- Ties the feet of a forklift's two outer mast uprights and carries the lift rams.
- Datum: centre line, in the plane of the uprights' front faces; forward is away from the forks, left and right are as seen looking toward the forks.
- Uprights: 352 to 412 mm out, 164 deep to the rear.
- Vertical plates, 394 to 412 out and 140 forward, support it from below. The outriggers' tops lie level with its underside, from 414 out.
- Rams: 350 out, 65 forward, each with an M12 thread below; 45 kN down at most.
- A moving tie passes 15 forward, to 337 out; its magnets reach 19 forward, between 135 and 165 out.
- On top: an encoder on four M5, 110 x 60, centred 85 forward; a hose bracket, from 461 out on the left, 47 to 55 forward.
- Below: a switch on two M5, 56 apart, centred 220 out on the right, 58 forward.
- 40 a year.

The rams stand 44 mm inside the supporting plates, so this part is a beam bent by 45 kN x 44 mm = 2.0 kN m. A 25 mm S355 plate, laser cut, does it in one piece. At the weakest section, through the encoder's screw holes, 96 x 25 mm remain and see about 200 MPa.

The rear edge is stepped. It meets the uprights' front faces for welding, steps back to 23 mm forward beside the moving tie, and to 34 mm in the middle. That leaves 15 mm to the magnets.

Two ears reach 520 mm out and wrap around the uprights' backs to 125 mm behind their front faces. They add weld length and rest on the outriggers, and the left one seats the hose bracket.

The ram holes are 13.5 mm for M12 from below; the six small ones are tapped M5.

CAD program (CadQuery, mm):

```python
"""Mast foot. Its underside lies on z = 0; the uprights' front faces are at y = 1700, forward is -y and right is +x."""

import cadquery as cq

MAST_Y = 1782
CHANNEL_D = 164
MAST_FRONT = MAST_Y - CHANNEL_D / 2
OUTER_X = 412
INNER_X = 347
FOOT_T = 25
MAST_BEAM_Y = (1560, 1680)
BEAM_RELIEF_X = 295
BEAM_RELIEF_Y = 1666
RAM_AT = [(-350, 1635), (350, 1635)]
HEIGHT_ENCODER_AT = (0, 1615)
HEIGHT_SWITCH_AT = (220, 1642)  # under the foot: it sees the inner tie for the first 300 of the forks' lift
EDGE_BREAK = 0.3

front, rear = MAST_BEAM_Y
half = [
    (520, front),
    (520, 1825),
    (OUTER_X, 1825),
    (OUTER_X, MAST_FRONT),
    (INNER_X + 8, MAST_FRONT),
    (INNER_X + 8, rear - 3),
    (BEAM_RELIEF_X + 20, rear - 3),
    (BEAM_RELIEF_X, BEAM_RELIEF_Y),
]

foot = (
    cq.Workplane("XY")
    .polyline(half + [(-x, y) for x, y in reversed(half)])
    .close()
    .extrude(FOOT_T)
    .edges("|Z and (<X or >X)")
    .fillet(25)
    .faces("<Z or >Z")
    .edges()
    .chamfer(EDGE_BREAK)
)

foot = foot.faces(">Z").workplane(origin=(0, 0, FOOT_T)).pushPoints(RAM_AT).hole(13.5)
foot = foot.faces(">Z").workplane(origin=(*HEIGHT_ENCODER_AT, FOOT_T)).rarray(110, 60, 2, 2).hole(5)
foot = foot.faces(">Z").workplane(origin=(*HEIGHT_SWITCH_AT, FOOT_T)).rarray(56, 1, 2, 1).hole(5)

result = foot
```
